A fluting machine's lower roller is heated by a loose slug that the user warms on a stove to about 450 °C and slides in by hand with tongs.

The roller is brass, weighs about 0.61 kg and should reach 120 to 200 °C from room temperature. Its bore is 18 mm in diameter. Measured from the open mouth, the bore is free for 180.3 mm, where it meets the end of a fixed stud. The slug should not stick out when cold, since a crank turns round the mouth. The tongs must reach into the mouth to grip it, and their jaws need 6 mm on each side.

The slug is reheated many times and must not jam when hot. Yearly need: 3,000.

The slug needs heat capacity, a loose fit and something to grip. Mild steel bar gives all three cheaply, and is blackened.

At 17 mm in diameter it has 1 mm of play in the bore. Heating to 450 °C takes up about 0.1 mm of that, so it cannot jam. It is 180 mm long, which fills the bore to the mouth when cold.

It weighs about 0.29 kg. Sharing its heat with the roller gives roughly (139 × 450 + 232 × 20)/371 = 181 °C before losses, inside the range.

The last 25 mm are milled to a flat tang 4 mm thick. It ends level with the mouth and leaves 7 mm on each side for the tongs. The tang's roots have a 2 mm radius, and both ends of the rod are chamfered 1 mm so that it enters easily.

CAD program (CadQuery, mm):

```python
"""Long heating rod."""

import cadquery as cq

END_PLAY = 0.3
FLUTED = 150
LEFT_FACE = -FLUTED / 2 - END_PLAY
LOWER_END = 116
STUD_LENGTH = 11
ROD_D, ROD_FROM = 17, LEFT_FACE + STUD_LENGTH + END_PLAY  # heating rods, pushed home; at 450 C they bring the rollers to about 150 C
TANG_THICK, TANG_LENGTH, TANG_R = 4, 25, 2  # ends at its roller's mouth, with 7 mm on each side for stove tongs

length = LOWER_END - ROD_FROM

rod = cq.Workplane("XY").circle(ROD_D / 2).extrude(-length).edges("%CIRCLE").chamfer(1)

tong_space = (
    cq.Workplane("XY", origin=(0, TANG_THICK / 2, -TANG_LENGTH))
    .box(2 * ROD_D, ROD_D - TANG_THICK / 2, TANG_LENGTH + ROD_D, centered=(True, False, False))
    .edges("|X")
    .fillet(TANG_R)
)

result = rod.cut(tong_space).cut(tong_space.mirror("XZ"))
```
